A 100 W servo motor lies across a robot's forearm and drives the wrist through a toothed belt of fixed length. This part mounts the motor and lets the belt be tightened.

Datum: the motor's axis at mid-adjustment; x runs along the belt.

- Seat: a flat face with a window 48 mm along x and 43 mm across, and four M3 threads on 28 × 57 mm (x by y).
- Motor: frame 40 mm square, pilot 30 mm × 3 mm, four M3 screws on a 46 mm circle at 45°, put in from the motor's side. Its mounting face lies level with the seat, its body in the window.
- Adjustment: ±2 mm along x.
- Belt pull: 1.1 N m peak on a pulley of 14.3 mm pitch radius, 77 N.
- The motor has no fan and must lose its heat into the forearm. 300 a year.

A flat plate laid over the window does it, laser cut from 5 mm aluminium 6061. Aluminium carries the motor's heat to the casting, and 5 mm gives the M3 motor screws a useful thread.

It measures 44 × 68 mm. Across the belt it overlaps the window by 12.5 mm at each end, and there it seats. Along the belt it needs no seat.

Four slots, 7.6 × 3.6 mm, lie on 28 × 57 mm and run along x. They give an M3 screw the ±2 mm of travel, and washers bridge them. Once tightened, the screws hold the 77 N of belt pull by friction.

The motor's pilot sits in a 30.2 mm hole. That is loose enough for a laser cut, and exact centring is not needed because the belt is adjusted anyway. Only the four motor holes are tapped afterwards.

The part in OpenSCAD (millimetres):

```openscad
// J5 motor plate.

$fn = 96;

slot_m3 = 3.6;
motor_pilot = 30;
motor_pcd = 46;
motor_m = 3;
motor_plate = 5;
belt_travel = 2;
j5_plate = [44, 68];
j5_plate_screws = [28, 57];
corner_radius = 4;

// Evenly spaced, half a pitch off the X axis.
module circle_of(d, count) {
    for (k = [0 : count - 1])
        rotate((k + 0.5) * 360 / count)
            translate([d / 2, 0])
                children();
}

module corners(size) {
    for (x = [-1, 1], y = [-1, 1])
        translate([x * size[0] / 2, y * size[1] / 2])
            children();
}

module rounded_rectangle(size, radius) {
    offset(r = radius)
        square([size[0] - 2 * radius, size[1] - 2 * radius], center = true);
}

module belt_slot(wide) {
    hull()
        for (x = [-belt_travel, belt_travel])
            translate([x, 0])
                circle(d = wide);
}

linear_extrude(height = motor_plate)
    difference() {
        rounded_rectangle(j5_plate, corner_radius);
        circle(d = motor_pilot + 0.2);
        circle_of(motor_pcd, 4)
            circle(d = motor_m);
        corners(j5_plate_screws)
            belt_slot(slot_m3);
    }
```
